- The end of a walking robot's leg, between the shin plate and a rubber sole.
- Datum: the floor of a notch in the shin plate's end; x points down the leg to the ground; mm.
- Shin plate: 4 thick. The notch is 9.8 wide, and its sides run on to x 5.5. An M2 nut for a screw along x lies at x −4.9.
- Sole: a strip of rubber, 1 thick and 8.6 wide, glued on. Its outer face is an arc of R6 about x = 1, over 150°, curved across the plate's thickness.
- Load: 5 N in walking, with the leg up to 22° from plumb, repeated at every step.
- The screw must not touch the ground.
- 300 a year; smooth floors and tables indoors.

The leg leans both ways, so the foot is round: wherever it touches within 22° of plumb, it rolls on the rubber. Its bed for the strip is an arc of R5, which puts the sole's outer face at R6.

The body is 9.6 mm wide and fits between the notch's sides. A slot of 4.2 mm lets it straddle the plate by 2.3 mm, so it can't rock, and the slot's bottom rests on the notch's floor. The 5 N goes straight into the plate, and the screw only holds the foot on.

That M2 screw comes from below. Its head is sunk to x 3.9, about 2 mm under the rubber, and the sole closes the hole.

I print it in PETG, solid, lying on its side. The layers then run round the arc, and steps don't peel them apart. The side edges have 0.9 mm chamfers, which print cleanly in that position.

CAD program (build123d, mm):

```python
"""Foot tip. x runs down the leg from the knee's axis, so the notch's floor (the datum) lies at x = 86.5; the shin plate lies in the XY plane."""

from build123d import *

TIBIA = 93.5
FOOT_R = 6
WALL = 4
FIT = 0.2
M2_CLEAR = 2.2
SINK_D = 4
FOOT_W, FOOT_BACK, FOOT_SEAT, FOOT_BACK_R = 9.6, 84.2, 86.5, 2.4
FOOT_EDGE = 0.9  # a chamfer in place of a round, as the tip is printed on its side
FOOT_BOLT = 90.4
SOLE_T = 1
SOLE_ARC = 150


def sole_section(outside):
    """The sole's arc, about the origin and toward +x."""
    with BuildSketch() as band:
        with BuildLine():
            CenterArc((0, 0), (FOOT_R - SOLE_T + outside) / 2, -SOLE_ARC / 2, SOLE_ARC)
        trace(line_width=outside - FOOT_R + SOLE_T)
    return band.sketch


with BuildPart() as foot:
    with BuildSketch(Plane.XZ) as profile:
        with Locations((TIBIA - FOOT_R, 0)):
            Circle(FOOT_R)
            Rectangle(2 * FOOT_R, 2 * FOOT_R, align=(Align.MIN, Align.CENTER), mode=Mode.INTERSECT)
            Rectangle(TIBIA - FOOT_R - FOOT_BACK, 2 * FOOT_R, align=(Align.MAX, Align.CENTER))
        fillet(profile.vertices().group_by(Axis.X)[0], FOOT_BACK_R)
    extrude(amount=FOOT_W / 2, both=True)
    chamfer([e for f in foot.faces().filter_by(Plane.XZ) for e in f.edges()], FOOT_EDGE)
    with BuildSketch(Plane.XZ):  # bed for the sole
        with Locations((TIBIA - FOOT_R, 0)):
            add(sole_section(FOOT_R + SOLE_T))
    extrude(amount=FOOT_W, both=True, mode=Mode.SUBTRACT)
    with Locations((FOOT_SEAT - FOOT_R, 0, 0)):
        Box(2 * FOOT_R, 2 * FOOT_W, WALL + FIT, mode=Mode.SUBTRACT)
    with Locations(Pos(FOOT_BOLT, 0, 0) * Rot(0, 90, 0)):
        CounterSinkHole(M2_CLEAR / 2, SINK_D / 2, counter_sink_angle=90)

result = foot.part
```
